Design the middle body of a model truck's throttle servo. Datum: centre of the footprint, lower seam at z = 0; the upper seam is at z = 29.8. It must pass a 66.5 x 30.5 mm opening.

A motor 24.4 mm across stands at x = -13, z = 0 to 27, and sheds 2.5 W for long spells. A deck, 62.6 x 26.6 mm, rests at z = 27. The bottom cover's lip, the same size, enters 1.5 mm. Four 2.5 mm screws pass through at x = ±29.2, y = ±11.2. Two M2 screws at x = 9.1, y = ±12.2 come down to z = 21.5 and pull 150 N each. A circuit board lies from x = 0.8 to 31.2, 26.4 mm wide, and 16.6 mm wide beyond x = 26.3. It is pressed upward with 10 N; its top face belongs at z = 6.8. The lead's grommet, 7 x 3 mm, goes in the +x wall, open to the lower seam. Expect mud and petrol. 10,000 a year.

The motor's heat decides the material: aluminium spreads 2.5 W round the whole body. Nearly everything here runs straight along z, so one extruded section in 6063-T6 does most of the work. It is sawn, milled at both ends, tapped and anodised.

The outside is 66 x 30 mm with 1.6 mm walls. A 24.9 mm cradle leaves 0.25 mm round the motor for heat-conducting filler. Its side is open over 20 mm, which joins it to the hollow at that end. The four 3 mm screw ports are slit toward the hollows, so the die needs no slender separate core for each.

Two lugs take the M2 screws in 6.2 mm of thread, of which 5.5 mm is used. Milling adds a 2.8 mm pocket for the deck and a 1.5 mm one for the lip. It also cuts the lugs and an end rib back to z = 6.8, which makes three ledges for the board. The grommet's notch flares outward, so the grommet can't be pushed in.

The model, in CadQuery:

```python
"""Middle case. The lower seam is at z = 5 here, so each z is 5 mm more than in the brief."""

import math
import cadquery as cq

LENGTH = 66
WIDTH = 30
CORNER_R = 1.2
CASE_LOW_Z = 5
CASE_HIGH_Z = 34.8
REGISTER_L, REGISTER_W, REGISTER_R = 62.8, 26.8, 1.6  # pocket at each end of the middle case
DECK_POCKET_EASE = 0.05
CASE_SCREW_X, CASE_SCREW_Y = 29.2, 11.2
TOP_SCREW_X, TOP_SCREW_Y = 9.1, 12.2  # tightened to 0.06 N m, which pulls 150 N
SMALL_SCREW_D = 2
SMALL_PITCH = 0.4
CASE_SCREWS = [(sx * CASE_SCREW_X, sy * CASE_SCREW_Y) for sx in (-1, 1) for sy in (-1, 1)]
TOP_SCREWS = [(TOP_SCREW_X, s * TOP_SCREW_Y) for s in (-1, 1)]
MESHES = {"motor": (0.4, 11, 60, 0.04), "first": (0.5, 12, 48, 0.04), "second": (0.6, 12, 38, 0.03), "third": (0.8, 11, 31, 0.035)}
CENTRES = {name: m * (small + large) / 2 for name, (m, small, large, _) in MESHES.items()}
OUTPUT_X = 18
CENTRE_X = OUTPUT_X - CENTRES["third"]
MOTOR_X = CENTRE_X - CENTRES["motor"]
DECK_Z = 32
CASE_WALL, CRADLE_WALL, CRADLE_L, CRADLE_MOUTH, CRADLE_PLAY = 1.6, 1.1, 12, 20, 0.5
PORT_D, PORT_WALL, PORT_SLIT, LUG_D, END_RIB_W, END_RIB_L, PROFILE_R = 3, 1.1, 1.7, 4.6, 3, 1.5, 0.45
LOW_POCKET_Z, LUG_THREAD, LUG_DRILLED = 6.5, 6.2, 7.6
MOTOR_D = 24.4
BOARD_T = 1.2
BOARD_Z = 10.6
NOTCH_W = 7
NOTCH_H = 3
NOTCH_FLARE = 0.8


def level(z):
    return cq.Workplane("XY", origin=(0, 0, z))


def tan(degrees):
    return math.tan(math.radians(degrees))


def outline(z, length, width, radius, height):
    """A rounded rectangle at a level, extruded upwards."""
    return level(z).rect(length, width).extrude(height).edges("|Z").fillet(radius)


def register(z, height, grow=0):
    """The pocket of the register, larger by grow all round."""
    return outline(z, REGISTER_L + 2 * grow, REGISTER_W + 2 * grow, REGISTER_R + grow, height)


def drilled(x, y, diameter, top, depth, point=118):
    """A blind hole with the drill's point."""
    r = diameter / 2
    return (
        cq.Workplane("XZ", origin=(x, y, 0))
        .polyline([(0, top), (r, top), (r, top - depth), (0, top - depth - r / tan(point / 2))])
        .close()
        .revolve(360, (0, 0), (0, 1))
    )


def case_bays():
    """The space in the extruded section: motor cradle, four open screw ports, two lugs and a rib for the board."""
    bay_l, bay_w, bore = LENGTH - 2 * CASE_WALL, WIDTH - 2 * CASE_WALL, (MOTOR_D + CRADLE_PLAY) / 2
    port = PORT_D + 2 * PORT_WALL
    height = CASE_HIGH_Z - CASE_LOW_Z
    base = level(CASE_LOW_Z)

    mouth_l = bore + 2 * CRADLE_WALL
    bays = (
        base.rect(bay_l, bay_w).extrude(height)
        .cut(base.pushPoints([(MOTOR_X, 0)]).circle(bore + CRADLE_WALL).extrude(height))
        .cut(base.pushPoints([(MOTOR_X, 0)]).rect(CRADLE_L, WIDTH).extrude(height))
        .union(base.pushPoints([(MOTOR_X, 0)]).circle(bore).extrude(height))
        .union(base.pushPoints([(MOTOR_X - mouth_l / 2, 0)]).rect(mouth_l, CRADLE_MOUTH).extrude(height))
    )

    ports = (
        base.pushPoints([(x + math.copysign(port / 2, x), y + math.copysign(port / 2, y)) for x, y in CASE_SCREWS])
        .rect(2 * port, 2 * port)
        .extrude(height)
        .edges("|Z")
        .fillet(port / 2)
    )
    lugs = (
        base.pushPoints([(x, y + math.copysign(LUG_D / 2, y)) for x, y in TOP_SCREWS])
        .slot2D(2 * LUG_D, LUG_D, 90)
        .extrude(height)
    )
    rib = base.pushPoints([(bay_l / 2, 0)]).rect(2 * END_RIB_L, END_RIB_W).extrude(height)
    bays = bays.cut(ports).cut(lugs).cut(rib)

    for x, y in CASE_SCREWS:
        angle = math.degrees(math.atan2(-math.copysign(1, y), -math.copysign(1, x)))
        slit = (
            base.pushPoints([(port * 0.3, 0)])
            .rect(port * 0.6, PORT_SLIT)
            .extrude(height)
            .rotate((0, 0, 0), (0, 0, 1), angle)
            .translate((x, y, 0))
        )
        bays = bays.union(base.pushPoints([(x, y)]).circle(PORT_D / 2).extrude(height).union(slit))

    body = bays.val()
    return bays.edges("|Z").filter(lambda e: is_corner(e, body)).fillet(PROFILE_R)


def is_corner(edge, body):
    normals = [face.normalAt(edge.Center()) for face in edge.ancestors(body, "Face").Faces()]
    return abs(normals[0].dot(normals[-1])) < 0.99


def notch(z):
    """The grommet's notch through the end wall, from its outside; the flare keeps the grommet from being pushed in."""
    half = NOTCH_W / 2
    side = [(0, half + NOTCH_FLARE), (-NOTCH_FLARE, half), (-CASE_WALL, half)]
    return (
        cq.Workplane("XY", origin=(LENGTH / 2, 0, z))
        .polyline(side + [(x, -y) for x, y in reversed(side)])
        .close()
        .extrude(NOTCH_H)
    )


ledge_z, bay_w = BOARD_Z + BOARD_T, WIDTH - 2 * CASE_WALL
part = (
    outline(CASE_LOW_Z, LENGTH, WIDTH, CORNER_R, CASE_HIGH_Z - CASE_LOW_Z)
    .cut(case_bays())
    .cut(register(DECK_Z, CASE_HIGH_Z - DECK_Z, DECK_POCKET_EASE))
    .cut(register(CASE_LOW_Z, LOW_POCKET_Z - CASE_LOW_Z))
)

# lugs and rib are cut back to ledges for the board
part = part.cut(
    level(CASE_LOW_Z).pushPoints([(TOP_SCREW_X, 0)]).rect(2 * LUG_D, bay_w).extrude(ledge_z - CASE_LOW_Z)
).cut(
    level(CASE_LOW_Z)
    .pushPoints([(LENGTH / 2 - CASE_WALL - END_RIB_L, 0)])
    .rect(2 * END_RIB_L, 2 * END_RIB_W)
    .extrude(ledge_z - CASE_LOW_Z)
)
part = part.cut(notch(CASE_LOW_Z))

# M2 threads of the top screws
part = part.cut(level(DECK_Z).pushPoints(TOP_SCREWS).circle(SMALL_SCREW_D / 2).extrude(-LUG_THREAD))
for x, y in TOP_SCREWS:
    part = part.cut(drilled(x, y, SMALL_SCREW_D - SMALL_PITCH, DECK_Z, LUG_DRILLED, 140))

result = part
```
